Two folding blades turn between a drone's rotor hub and a plate above them. This is the plate.

- Pivots: two, 84 mm apart. At each, a steel sleeve of 11.96 mm outside, its ends chamfered by 0.3 mm, stands up from the hub, with an M6 screw through it from above.
- The sleeves' ends must be located sideways and stand 2 mm above the plate's lower face.
- A washer of 28 mm lies on each blade's root and needs a flat face over it.
- Load: each 0.33 kg blade has its centre about 0.30 m from the rotor's axis. At 2400 rpm it pulls outward with 0.33 × 0.30 × 251² = 6.2 kN, shared equally by hub and plate.
- It spins, so it must be light and symmetrical.
- Spray and dust.
- 1200 a year.

Half of 6.2 kN, 3.1 kN, tries to stretch the plate between its pivots. I mill it from 6061-T6 flat bar in two set-ups, then tumble and anodise it.

Each sleeve enters a 12 mm seat, 2 mm deep. The seat's edge and the sleeve's end are each chamfered by 0.3 mm, which leaves 1.4 mm to bear, so the contact is 3100 / (12 × 1.4) = 185 MPa. That is the highest figure in the piece, and the alloy yields at 240.

The ends are 30 mm wide, so they cover the 28 mm washers. The rim is 3.5 mm thick, and a rib 20 mm wide raises the middle to 5 mm. Between the pivots the sides are cut in to 22 mm to save mass. That leaves 107 mm² and a direct stress of 29 MPa. Across a pivot, with seat and screw hole taken out, about 91 mm² carries 34 MPa. The sleeves pull 1 mm above the lower face, though, and the section's centre lies 2.4 mm above it. That bends the plate with up to 3100 × 1.4 = 4300 N mm. Across a pivot the section modulus at the lower face is 69 mm³, so bending adds 62 MPa there and makes 96 in all.

Both halves are equal, which keeps the balance.

The model, in CadQuery:

```python
"""Hub plate."""

import cadquery as cq

SIDES = (1, -1)
CLEAR = {3: 3.4, 4: 4.5, 5: 5.5, 6: 6.6, 8: 9}  # ISO 273 medium
BLADE_X = 42
SLEEVE_OD = 12
PLATE_W = 30
PLATE_T = 5
PLATE_RIM = 3.5
PLATE_RIB = 20
PLATE_WAIST = 32
PLATE_SINK = 2

PLATE_HOLES = [(a * BLADE_X, 0) for a in SIDES]

waist = (
    cq.Workplane("XY")
    .pushPoints([(0, PLATE_RIB / 2 + 8), (0, -PLATE_RIB / 2 - 8)])
    .rect(PLATE_WAIST, 14)
    .extrude(PLATE_RIM)
    .edges("|Z")
    .fillet(6.5)
)

rib = (
    cq.Workplane("XY")
    .slot2D(2 * BLADE_X + PLATE_RIB, PLATE_RIB)
    .extrude(PLATE_T)
    .faces(">Z")
    .edges()
    .chamfer(0.5)
)

result = (
    cq.Workplane("XY")
    .slot2D(2 * BLADE_X + PLATE_W, PLATE_W)
    .extrude(PLATE_RIM)
    .cut(waist)
    .union(rib)
    .faces("<Z")
    .workplane(origin=(0, 0, 0))
    .pushPoints(PLATE_HOLES)
    .cboreHole(CLEAR[6], SLEEVE_OD, PLATE_SINK)
    .faces("<Z")
    .edges("%CIRCLE")
    .edges(cq.selectors.RadiusNthSelector(0))  # mouths of the sleeve bores
    .chamfer(0.3)
)
```
